Each lane of our tape feeder must let a technician shift its pickup point by at least 0.2 mm each way, and then hold the setting. The shift is made at the pivot of the pawl that stops the sprocket. Design that pivot; we need 40,000 a year, two for each feeder.

The pivot lies on the tangent through the pawl's roller, so a shift along the tangent moves the roller equally. The roller sits 19.0 mm from the sprocket's axis, the tape 20.4 mm.

The pawl turns on a bronze bush: bore 6 mm, outside 8 mm, length 6.1 mm. It must stay on the pivot. The pivot stands on a flat aluminium boss, 7 mm across, with 4.9 mm of metal under its face; nothing may come out behind. A cover lies 7.65 mm above the boss. With the cover off, tools reach the pivot from that side only.

The pawl loads the pivot sideways with 43 N, about 2.7 mm above the boss.

An eccentric journal gives fine adjustment in very little room. Its hole is 0.3 mm off centre. A quarter turn either way from the middle setting moves the tape by 0.3 × 20.4/19.0 = 0.32 mm, more than the 0.2 mm asked.

The journal is 5.96 mm across and 6.2 mm long, so the bush has 0.1 mm of end play. A 7 mm hexagon on top overlaps the bush's bore and keeps the pawl on. It also takes a tube spanner, which holds the setting while a key through the tube tightens the M2 x 10 screw.

The screw's head would strike the cover if it lay on top. It sits in a hollow 4.6 mm wide, which clears the off-centre head by 0.1 mm. The pivot is 7.5 mm high, and the screw reaches 4.8 mm into the boss. That is too near the boss's back: a standard M2 x 10 may be 0.29 mm over length, and would then come out behind by 4.8 + 0.29 - 4.9 = 0.2 mm. The screw must be changed to M2 x 8, which still reaches 2.8 mm into the aluminium.

The load tries to turn the eccentric with only 43 × 0.3 = 13 N mm, which the clamped foot resists by friction. Hollow and hexagon are cold-headed in 304; journal and foot are ground, and the hole is drilled in a jig.

The model, in build123d:

```python
"""Pawl eccentric. A pawl's greased pivot, which stands on its own boss at z = 0. A tube spanner from the cover's side turns it to shift that lane's pick position,
and holds it while a key through the tube tightens its screw."""

import math
from build123d import *

def polar(centre, radius, angle, aside=0):
    """The place at a radius and angle from a centre, and `aside` to the left of that ray."""
    c, s = math.cos(math.radians(angle)), math.sin(math.radians(angle))
    return (centre[0] + radius * c - aside * s, centre[1] + radius * s + aside * c)


PAWL_THROW = 0.3
PAWL_PLAY = 0.05
PAWL_BUSH = (8, 6, 6.1)
ECCENTRIC_D, ECCENTRIC_L, ECCENTRIC_BORE = PAWL_BUSH[1] - 0.04, PAWL_BUSH[2] + 2 * PAWL_PLAY, 2.1
ECCENTRIC_FLATS, ECCENTRIC_FLANGE, ECCENTRIC_HOLLOW_D, ECCENTRIC_FLOOR = 7, 1.3, 4.6, 5.2  # its screw's head lies in the hollow


def outline(corners):
    """A face in XY, facing +Z, through corners (x, y) or (x, y, radius)."""
    points = [Vector(c[0], c[1]) for c in corners]
    turns = []
    for k, (p, corner) in enumerate(zip(points, corners)):
        a, b = (points[k - 1] - p).normalized(), (points[(k + 1) % len(points)] - p).normalized()
        if len(corner) == 2:
            turns.append([p])
            continue
        half = math.acos(a.dot(b)) / 2
        run = corner[2] / math.tan(half)
        turns.append([p + a * run, p + (a + b).normalized() * corner[2] * (1 / math.sin(half) - 1), p + b * run])
    return joined(turns)


def joined(turns):
    """A face in XY, facing +Z, from single points and three-point arcs with straight lines between them."""
    edges = []
    for turn, following in zip(turns, turns[1:] + turns[:1]):
        if len(turn) == 3:
            edges.append(Edge.make_three_point_arc(*turn))
        if Vector(turn[-1]) != Vector(following[0]):
            edges.append(Edge.make_line(turn[-1], following[0]))
    face = Face(Wire(edges))
    return face if face.normal_at().Z > 0 else joined([turn[::-1] for turn in turns[::-1]])


def plan(corners, z):
    return Plane.XY.offset(z) * outline(corners)


def rounds(places, d, z):
    """Circles at plan places at height z, facing up."""
    return [Pos(*p, z) * Face(Wire.make_circle(d / 2)) for p in places]


def hexagon(flats, z):
    return plan([polar((0, 0), flats / math.sqrt(3), 60 * k) for k in range(6)], z)


with BuildPart() as pivot:
    extrude(rounds([(0, 0)], ECCENTRIC_D, 0), ECCENTRIC_L)
    extrude(hexagon(ECCENTRIC_FLATS, ECCENTRIC_L), ECCENTRIC_FLANGE)
    extrude(rounds([(0, 0)], ECCENTRIC_HOLLOW_D, ECCENTRIC_FLOOR), ECCENTRIC_L, mode=Mode.SUBTRACT)
    extrude(rounds([(PAWL_THROW, 0)], ECCENTRIC_BORE, 0), ECCENTRIC_L, mode=Mode.SUBTRACT)

result = pivot.part
```
